Design the hub of a driven wheel for an indoor tugger. A natural rubber tyre, 160 mm across and 50 mm wide, is moulded onto it.

Datum: the hub's inboard face, distances outward.
- Two sealed bearings, 47 mm outside and 14 mm wide, with an 8 mm spacer between their inner rings, fill 3 to 39 mm. The outer rings turn with the hub.
- A clamping washer, 26 mm across, lies on the outer bearing's inner ring from 39 to 44 mm and must stay reachable.
- A sprocket seats on the datum face, with a 46.92 mm spigot entering 2.8 mm. It has six M5 threads on a 59 mm circle; the screws come from outside.
- Nothing may stand out past the tyre's 50 mm.
- At least 15 mm of rubber everywhere.
- Load 500 N radial, torque 40 N m peak, both ways.
- 600 a year.

Bearings, sprocket and tyre must all run true to one another, so I turn the hub from 6061-T6 and take one bore as the reference. At 46.98 mm it grips the turning outer rings, and the sprocket's spigot centres in it too. A 3 mm lip with a 34 mm opening stops the outer bearing and lets the washer through.

The outer face is dished 8 mm, which keeps the washer and the screw heads inside the tyre's width. The heads sink in counterbores; these come within 1.3 mm of the bearing bore, the thinnest wall in the part.

The rim is 104 mm across. Bond alone would have to carry 40 N m, so a rib 116 mm across and 14 mm wide stands in the rubber, with six 12 mm notches. The rib holds the tyre sideways, the notches hold it in rotation, and 22 mm is left above it for rubber and tread. Bore, rim, inboard face and the floors of the counterbores stay free of powder coat: under the sprocket or the screw heads it would creep, and the screws would lose their tension.

The part in CadQuery (millimetres):

```python
"""Wheel hub."""

import cadquery as cq

CLEARANCE = {3: 3.4, 4: 4.5, 5: 5.5, 6: 6.6, 8: 9}
WHEEL_BEARING = (20, 47, 14, 28.6)
SEAT_FIT = 0.02  # the middle of N7, as the outer rings turn; the bearings are sealed, with C3 clearance
WHEEL_W = 50
HUB_D = 104
DISH_D = 96
DISH = 8
HUB_WEB = 3
HUB_RIB_D, HUB_RIB_W, HUB_NOTCHES, HUB_NOTCH_D = 116, 14, 6, 12  # a notched rib keys the tyre both ways
HUB_SCREW_R, HUB_SCREWS, HUB_SINK_D, HUB_SINK = 29.5, 6, 9.5, 5.5
BEARING_TOP = WHEEL_W - DISH - HUB_WEB


def hub_rib():
    middle = cq.Workplane("XY", origin=(0, 0, WHEEL_W / 2))
    notches = (
        middle.polarArray(HUB_RIB_D / 2 + 1, 0, 360, HUB_NOTCHES)
        .circle(HUB_NOTCH_D / 2)
        .extrude(HUB_RIB_W, both=True)
    )
    return (
        middle.circle(HUB_RIB_D / 2)
        .circle(DISH_D / 2)
        .extrude(HUB_RIB_W / 2, both=True)
        .cut(notches)
    )


bore, web = WHEEL_BEARING[1] - SEAT_FIT, WHEEL_W - DISH
hub = (
    cq.Workplane("XZ")
    .polyline([
        (bore / 2, 0.8),
        (bore / 2 + 0.8, 0),
        (HUB_D / 2, 0),
        (HUB_D / 2, WHEEL_W),
        (DISH_D / 2 + 1, WHEEL_W),
        (DISH_D / 2, WHEEL_W - 1),
        (DISH_D / 2, web),
        (34 / 2, web),
        (34 / 2, BEARING_TOP),
        (bore / 2, BEARING_TOP),
    ])
    .close()
    .revolve(360, (0, 0, 0), (0, 1, 0))
    .union(hub_rib())
    .copyWorkplane(cq.Workplane("XY", origin=(0, 0, web)))
    .polarArray(HUB_SCREW_R, 0, 360, HUB_SCREWS)
    .cboreHole(CLEARANCE[5], HUB_SINK_D, HUB_SINK)
)

result = hub
```
